The door glass of a vacuum oven, 284 mm square and 12 mm thick with 10 mm corner radii, is held in a steel frame, and each of its four edges needs a cushion so that glass never touches steel. From the glass's centre, the frame has a 270 mm square opening through which a seal of 266 mm passes, and along each side a steel strip 250 mm long stands 143.5 mm out, with a lip that closes to 15 mm from the frame's face. Springs load the four cushions with up to 260 N together, the glass may reach an estimated 230 °C, and 300 doors a year take 1,200 cushions.

Steel pressing on the edge of toughened glass can shatter it, so both faces and the edge are wrapped. The section is a channel in silicone, heat-stabilised to 300 °C.

Its slot is 12 mm wide for the glass. The 15 mm between frame and lip leave 1.5 mm for each side of the channel, and the sides are made 1.8 mm thick. They are squeezed by 0.3 / 1.8 = 17%, which stops rattle and takes up scatter in glass and folds. The back is 1.5 mm thick and fills the space to the steel strip.

The sides lap the glass by 6 mm. They end 1 mm behind the edge of the frame's opening, so they are supported everywhere, and stay 3 mm clear of the seal.

Each piece is 250 mm long and stops 7 mm before the corner radii. Straight lengths can therefore be cut from an extrusion, and no corner has to be moulded.

CAD program (FreeCAD, mm):

```python
"""Glass edging."""

import FreeCAD as App
import Part
from FreeCAD import Vector

GLASS, GLASS_T = 284, 12
EDGING_T, EDGING_SQUEEZE, EDGING_LAP, RETAINER_L = 1.5, 0.3, 6, 250

size = GLASS
t = GLASS_T
wall = EDGING_T
squeeze = EDGING_SQUEEZE
lap = EDGING_LAP
length = RETAINER_L

edge, high = size / 2, t + 2 * wall
low, top = -squeeze, high + squeeze

edging = Part.makeBox(lap + wall, length, top - low, Vector(edge - lap, -length / 2, low))
corners = [
    e for e in edging.Edges
    if abs(e.CenterOfMass.x - (edge + wall)) < 0.01 and abs(e.Length - length) < 0.01
]
edging = edging.makeFillet(wall, corners)
edging = edging.cut(Part.makeBox(edge, length, high - 2 * wall, Vector(0, -length / 2, wall)))

result = edging
Part.show(result)
```
